A satellite antenna has to stand above a drone's upper rotor, on the end of the fixed shaft that the rotor turns round. We need the post between them.

Datum: the shaft's top face, 20 mm in diameter. The shaft has an M16 × 1 internal thread from there, 19 mm deep, and is open below for a cable. A hub round the shaft, 20 mm in bore, stands 0.5 mm above the datum. The antenna's foot sits 50.5 mm above the datum. It is 12.6 mm across and has a spigot 10.9 mm in diameter and 10 mm long, which gets bonded. The antenna head weighs about 60 g.

The cable is 3 mm thick, and its plug needs 8.6 mm to pass. Round the post a motor tilts, and its bore comes to within 11.7 mm of the axis. Vibration at 70 to 83 Hz is constant; air is −10 to 60 °C. The post must unscrew for service. 120 per year.

A 60 g head loads this post very little, so the interfaces set most of it. 6061 bar, turned in two chuckings, gives the thread, shoulder and bore true to each other.

The bore is 11 mm right through. It takes the antenna's spigot with a thin glue gap and passes the cable's plug. The stem is 14 mm outside, a 1.5 mm wall, and its wider top covers the antenna's 12.6 mm foot.

The M16 × 1 end is 18 mm long, the last 2 mm of it a relief, so the shoulder seats flat on the shaft. The relief is 14.6 mm in diameter and still leaves 1.8 mm of wall. The shoulder is a collar of 19.6 mm, just inside the shaft's edge, so that it enters the hub's bore with 0.2 mm to spare all round, and at least 1.9 mm clear of the tilting motor. It is 2.5 mm thick, and a 1 mm radius leads into the stem where vibration bends it most.

A post that is round all over gives a spanner no hold. It can't be tightened firmly against the vibration or freed for service, and if it works loose, the antenna can fall into the rotor. So the top 10 mm of the stem is left 17 mm in diameter, with two flats milled on it, 15 mm across. That leaves 2 mm of wall at the flats and 3.2 mm to the tilting motor. The post goes in with medium thread lock on the first few turns.

The model, in CadQuery:

```python
"""Antenna mast."""

import cadquery as cq

SHAFT_R = 10
Z_UPPER = 768
HUB_BAND = 4
Z_SHAFT_TOP = Z_UPPER + HUB_BAND - 0.5
MAST_R, MAST_BORE_R, MAST_THREAD, Z_ANTENNA = 7, 5.5, 16, 822

MAST_THREAD_L = 18  # goes in with medium thread lock
MAST_GRIP_R, MAST_GRIP_L, MAST_FLATS = 8.5, 10, 15  # the stem's top, with two flats for a 15 mm spanner
MAST_L = Z_ANTENNA - Z_SHAFT_TOP
MAST_RELIEF_R, MAST_RELIEF_L = 7.3, 2

mast = (
    cq.Workplane("XZ")
    # thread, with its relief under the collar
    .moveTo(MAST_BORE_R, -MAST_THREAD_L + 0.3)
    .lineTo(MAST_BORE_R + 0.3, -MAST_THREAD_L)
    .lineTo(MAST_THREAD / 2 - 0.7, -MAST_THREAD_L)
    .lineTo(MAST_THREAD / 2, -MAST_THREAD_L + 0.7)
    .lineTo(MAST_THREAD / 2, -MAST_RELIEF_L)
    .lineTo(MAST_RELIEF_R, -MAST_RELIEF_L)
    .lineTo(MAST_RELIEF_R, 0)
    # collar
    .lineTo(SHAFT_R - 0.2, 0)
    .lineTo(SHAFT_R - 0.2, 2.5 - 0.5)
    .lineTo(SHAFT_R - 0.2 - 0.5, 2.5)
    .lineTo(MAST_R + 1, 2.5)
    .tangentArcPoint((MAST_R, 2.5 + 1), relative=False)
    # stem and grip
    .lineTo(MAST_R, MAST_L - MAST_GRIP_L)
    .lineTo(MAST_GRIP_R - 0.3, MAST_L - MAST_GRIP_L)
    .lineTo(MAST_GRIP_R, MAST_L - MAST_GRIP_L + 0.3)
    .lineTo(MAST_GRIP_R, MAST_L - 0.3)
    .lineTo(MAST_GRIP_R - 0.3, MAST_L)
    .lineTo(MAST_BORE_R + 0.3, MAST_L)
    .lineTo(MAST_BORE_R, MAST_L - 0.3)
    .close()
    .revolve(360, (0, 0, 0), (0, 1, 0))
)

flats = (
    cq.Workplane("XY", origin=(0, 0, MAST_L))
    .pushPoints([(side * (MAST_FLATS / 2 + 2), 0) for side in (1, -1)])
    .box(4, 2 * MAST_GRIP_R, 2 * MAST_GRIP_L + 2)
)

result = mast.cut(flats)
```
